- Carries oil from a main line to five metering stations and holds their parts. 20,000 a year.
- Main line: 6 mm tube, M10x1 with double-cone sleeve, at either side.
- Mounting: flat face, two M6 cap screws 88 mm apart. Height limit 20 mm.
- Each station lies on one axis. Distances from the front face:
  - Outlet fitting: M12x1 to 11, 14 mm flange on a 1 mm washer; 10.5 mm spigot to 14.2, 6.2 mm nose to 23.2, 2.4 mm tip to 26.5.
  - Rubber valve for a 4 mm pocket: back at 31, moves 0.8 forward.
  - 10 mm piston with O-ring: nose at 39.5, moves 3.8 back.
  - Rear cap: M12x1, 6.5 long, 14 mm collar seated at 58.
- Oil must reach the valve's back, and pass from the space before the valve to the piston's nose.
- Mineral oil, 2.25 MPa proof, -10 to 50 °C. Mass up to 150 g.

Twenty thousand a year and 150 g point to die-cast aluminium A380, parted on the barrel axes so that slides core the bores.

The barrels are 14.5 mm across at 16 mm pitch, thickened to 17.5 mm bands near both ends. At 17 mm pitch the end station would break into the screw's 11.4 mm counterbore.

A 4 mm gallery crosses between valve and piston, 3 mm from the bore floor. It lies 1 mm low, so that the 1.2 mm transfer hole, 4.5 mm above the axis, clears it by 2.9 mm. The room before the valve is 8.9 mm across and 1 mm high of centre, so the gun drill enters through its floor.

Cores from below thin the metal between the barrels. The ears' soles stand 0.25 mm below the bands, so only they touch the machine. The wall between pocket and transfer hole is just 1.9 mm, so every body is leak-tested.

CAD program (build123d, mm):

```python
"""Body."""

from math import radians, tan
from build123d import *

WAYS, PITCH, LENGTH = 5, 16, 58
STATIONS = [PITCH * (i - (WAYS - 1) / 2) for i in range(WAYS)]
SPAN = PITCH * (WAYS - 1)
BARREL_D, BAND_D = 14.5, 17.5
AXIS_Z = 9  # above the ears' soles, which stand proud of the bands and alone bear on the machine
WEB, FRONT_WEB, REAR_WEB = (-5, 4), (-8, 5.5), (-8, 6.3)  # underside and top, between the barrels
FRONT_BAND, REAR_BAND = (2, 11.5), (46, 55.5)
PAD_Z, RELIEF_H, RELIEF_W = 7.5, 0.3, 0.5
RING_Y, RING_D = 5, 4.5
PLATE_Y, PLATE, FRAME = 22, (22, 7.5), (17, 5.5)
PORT_X, PORT_Y, BOSS_D = 50, 34.5, 16.5
BOSS_KNEE_X, BOSS_KNEE_R, BOSS_ROOT_X, BOSS_ROOT_D = 41, 3, 34, 9.5
EAR_X, EAR_Y, EAR_D, EAR_TOP = 44, 21, 14, 2.5
BOLT_D, BOLT_HEAD_D, BOLT_SEAT_Z = 6.8, 11.4, -2.5  # for ISO 4762 M6
SAVER_W, SAVER_Z, SAVERS = 3.2, -4, ((5, 14.5), (38.5, 52.5))  # cored between the barrels from below
WELL_Z, WELL_R, WELL = 1, 1.4, ((SAVER_W, 16.5, 26), (9, 26, 31))  # width, start and end of the deep cores that thin the metal before the gallery
DRAFT, CORE_DRAFT = 1.5, 3
LARGE_R, BLEND_R, EDGE_R = 1.5, 0.8, 0.5
M12, M10, M8, THREAD_PITCH = 12, 10, 8, 1
M12_DRILL, M10_DRILL, M8_DRILL = (d - THREAD_PITCH for d in (M12, M10, M8))
RUN_OUT = 1.5
MOUTH_D = 12.1
TAP_LEAD, TAP_ROOM = 1.5, 1.5  # of a bottoming tap, form E; under its tip
CONE = 30
PORT_THREAD, PORT_SEAT_D, PORT_TUBE_D, PORT_DEPTH = 7 + TAP_LEAD, 7.5, 6.1, 14  # M10x1, 6 mm tube, after DIN 3854
GALLERY_D, GALLERY_Z, INLET_D, INLET_END = 4, -1, 2.5, 34
FRONT_THREAD, FRONT_FLOOR = 11.5 + TAP_LEAD, 15
ROOM_D, ROOM_Z, ROOM_FLOOR = 8.9, 1, 24  # before the valve: narrow beside the ears' counterbores, high over the transfer hole
POCKET_D, POCKET_FLOOR, FUNNEL_D = 4, 31, 6.2  # the funnel leads the valve in
BORE_D, BORE_FLOOR, LEAD_IN_D, REAR_THREAD = 10, 39.5, 10.8, 6.5 + TAP_LEAD
TRANSFER_D, TRANSFER_Z, TRANSFER_END = 1.2, 4.5, BORE_FLOOR + 0.5


def taper(length, angle=CORE_DRAFT):
    """How much a drafted diameter changes over a length."""
    return 2 * length * tan(radians(angle))


def cone_depth(large, small, half_angle=CONE):
    """Length of a seat, lead-in or drill point between two diameters."""
    return (large - small) / 2 / tan(radians(half_angle))


def turned(points, plane=Plane.XZ):
    """A solid of revolution about the plane's y axis, from (diameter, height) points."""
    with BuildPart() as solid:
        with BuildSketch(plane):
            with BuildLine():
                Polyline([(d / 2, h) for d, h in points], close=True)
            make_face()
        revolve(axis=Axis(plane.origin, plane.y_dir))
    return solid.part


def tube_port(mouth, d, thread, seat_d, tube_d, depth):
    """Outline of a compression port below its mouth: thread, cone for the sleeve, socket for the tube."""
    drill, floor = d - THREAD_PITCH, thread + TAP_ROOM
    steps = [(0, 0), (d, 0), (d, thread), (drill, thread), (drill, floor), (seat_d, floor),
             (tube_d, floor + cone_depth(seat_d, tube_d)), (tube_d, depth), (0, depth)]
    return [(across, mouth - down) for across, down in steps]


def barrel_thread(mouth, way, thread, floor):
    """Outline of a barrel's M12x1 end, from its face to the floor of the tap's hole."""
    steps = [(0, 0), (MOUTH_D, 0), (MOUTH_D, RUN_OUT), (M12, RUN_OUT), (M12, thread), (M12_DRILL, thread), (M12_DRILL, floor)]
    return [(across, mouth + way * down) for across, down in steps]


def port_plane(side):
    """A plane whose y axis runs out through the left (-1) or right (1) port."""
    return Plane((0, PORT_Y, 0), x_dir=(0, -side, 0), z_dir=(0, 0, 1))


def barrels(d, web, ends, edge_r=0, pads=False):
    """The row of barrels and the web between them, between two places along y."""
    with BuildPart() as block:
        with BuildSketch(Plane.XZ.offset(-ends[1])) as outline:
            with Locations((0, sum(web) / 2)):
                Rectangle(SPAN, web[1] - web[0])
            with GridLocations(PITCH, 0, WAYS, 1):
                Circle(d / 2)
            fillet(outline.vertices().filter_by_position(Axis.X, -SPAN / 2, SPAN / 2), LARGE_R)
            if pads:
                with Locations((0, PAD_Z + d / 2)):
                    Rectangle(SPAN + d, d, mode=Mode.SUBTRACT)
                fillet(outline.vertices().group_by(Axis.Y)[-1], BLEND_R)
        extrude(amount=ends[1] - ends[0])
        if edge_r:
            fillet(block.faces().filter_by(Axis.Y).edges(), edge_r)
    return block.part


def port_boss(side):
    with BuildPart() as boss:
        add(turned([(0, BOSS_ROOT_X), (BOSS_ROOT_D, BOSS_ROOT_X), (BOSS_D, BOSS_KNEE_X), (BOSS_D, PORT_X), (0, PORT_X)], port_plane(side)))
        fillet(boss.edges().filter_by(GeomType.CIRCLE).sort_by(Axis.X)[1], BOSS_KNEE_R)
    return boss.part


def ears():
    with BuildPart() as pair:
        with BuildSketch() as outline:
            with Locations((0, EAR_Y)):
                SlotCenterToCenter(2 * EAR_X, EAR_D)
                Rectangle(SPAN + BARREL_D / 2, EAR_D, mode=Mode.SUBTRACT)
        extrude(amount=AXIS_Z, taper=DRAFT)
        mirror(about=Plane.XY, mode=Mode.REPLACE)
        extrude(outline.sketch, EAR_TOP, taper=DRAFT)
        fillet(pair.edges().group_by(Axis.Z)[-1], EDGE_R)
    return pair.part


def type_plate():
    with BuildPart() as plate:
        with BuildSketch():
            with Locations((0, PLATE_Y)):
                RectangleRounded(*PLATE, LARGE_R)
        extrude(amount=PAD_Z, taper=DRAFT)
        fillet(plate.edges().group_by(Axis.Z)[-1], BLEND_R)
    return plate.part


def bolt_holes():
    """The cored and counterbored mounting holes, which widen upward."""
    hole = turned([(0, -AXIS_Z), (BOLT_D, -AXIS_Z), (BOLT_D + taper(AXIS_Z + BOLT_SEAT_Z), BOLT_SEAT_Z),
                   (BOLT_HEAD_D, BOLT_SEAT_Z), (BOLT_HEAD_D + taper(AXIS_Z - BOLT_SEAT_Z), AXIS_Z), (0, AXIS_Z)])
    return [Pos(side * EAR_X, EAR_Y) * hole for side in (-1, 1)]


def casting():
    """The outside of the body."""
    with BuildPart() as cast:
        add(barrels(BARREL_D, WEB, (0, LENGTH)))
        # Port bosses, ears, bands and type plate blend into the barrels
        add([port_boss(side) for side in (-1, 1)])
        fillet(cast.edges(Select.NEW), LARGE_R)
        add(ears())
        fillet(cast.edges(Select.NEW), BLEND_R)
        add(barrels(BAND_D, REAR_WEB, REAR_BAND, EDGE_R))
        fillet(cast.edges(Select.NEW), BLEND_R)
        add(barrels(BAND_D, FRONT_WEB, FRONT_BAND, EDGE_R, pads=True))
        fillet(cast.edges(Select.NEW), EDGE_R)
        add(type_plate())
        fillet(cast.edges(Select.NEW), BLEND_R)
        add(bolt_holes(), mode=Mode.SUBTRACT)
        # Rings on the pads, frame on the plate
        with BuildSketch(Plane.XY.offset(PAD_Z)):
            with Locations([(x, RING_Y) for x in STATIONS]):
                Circle(RING_D / 2)
                Circle(RING_D / 2 - RELIEF_W, mode=Mode.SUBTRACT)
            with Locations((0, PLATE_Y)):
                Rectangle(*FRAME)
                Rectangle(*(side - 2 * RELIEF_W for side in FRAME), mode=Mode.SUBTRACT)
        extrude(amount=RELIEF_H)
        # Metal savers and wells keep the walls even
        valleys = [x + PITCH / 2 for x in STATIONS[:-1]]
        with BuildSketch(Plane.XY.offset(-AXIS_Z)):
            for start, end in SAVERS:
                with Locations([(x, (start + end) / 2) for x in valleys]):
                    SlotOverall(end - start, SAVER_W, rotation=90)
        extrude(amount=AXIS_Z + SAVER_Z, taper=CORE_DRAFT, mode=Mode.SUBTRACT)
        fillet(cast.edges(Select.LAST).group_by(Axis.Z)[-1], BLEND_R)
        with BuildSketch(Plane.XY.offset(-AXIS_Z)) as wells:
            for width, start, end in WELL:
                with Locations([(x, (start + end) / 2) for x in valleys]):
                    Rectangle(width, end - start)
            fillet(wells.vertices(), WELL_R)
        extrude(amount=AXIS_Z + WELL_Z, taper=CORE_DRAFT, mode=Mode.SUBTRACT)
        fillet(cast.edges(Select.LAST).group_by(Axis.Z)[-1], BLEND_R)
    return cast.part


bore_mouth = LENGTH - REAR_THREAD - TAP_ROOM
fitting_side = [*barrel_thread(0, 1, FRONT_THREAD, FRONT_FLOOR), (0, FRONT_FLOOR)]
pocket = [(0, ROOM_FLOOR), (FUNNEL_D, ROOM_FLOOR), (POCKET_D, ROOM_FLOOR + cone_depth(FUNNEL_D, POCKET_D)),
          (POCKET_D, POCKET_FLOOR), (INLET_D, POCKET_FLOOR), (INLET_D, INLET_END), (0, INLET_END)]
piston_side = [*barrel_thread(LENGTH, -1, REAR_THREAD, REAR_THREAD + TAP_ROOM), (LEAD_IN_D, bore_mouth),
               (BORE_D, bore_mouth - cone_depth(LEAD_IN_D, BORE_D)), (BORE_D, BORE_FLOOR), (0, BORE_FLOOR)]
port = tube_port(PORT_X, M10, PORT_THREAD, PORT_SEAT_D, PORT_TUBE_D, PORT_DEPTH)
with BuildPart() as body:
    add(casting())
    for side in (-1, 1):
        add(turned(port, port_plane(side)), mode=Mode.SUBTRACT)
    with Locations((0, PORT_Y, GALLERY_Z)):
        Cylinder(GALLERY_D / 2, 2 * PORT_X, rotation=(0, 90, 0), mode=Mode.SUBTRACT)
    bores = [turned(outline, Plane.XY) for outline in (fitting_side, pocket, piston_side)]
    with GridLocations(PITCH, 0, WAYS, 1):
        add(bores, mode=Mode.SUBTRACT)
    for d, z, start, end in ((ROOM_D, ROOM_Z, FRONT_FLOOR, ROOM_FLOOR), (TRANSFER_D, TRANSFER_Z, ROOM_FLOOR, TRANSFER_END)):
        with BuildSketch(Plane.XZ.offset(-end)):
            with Locations([(x, z) for x in STATIONS]):
                Circle(d / 2)
        extrude(amount=end - start, mode=Mode.SUBTRACT)

result = body.part
```
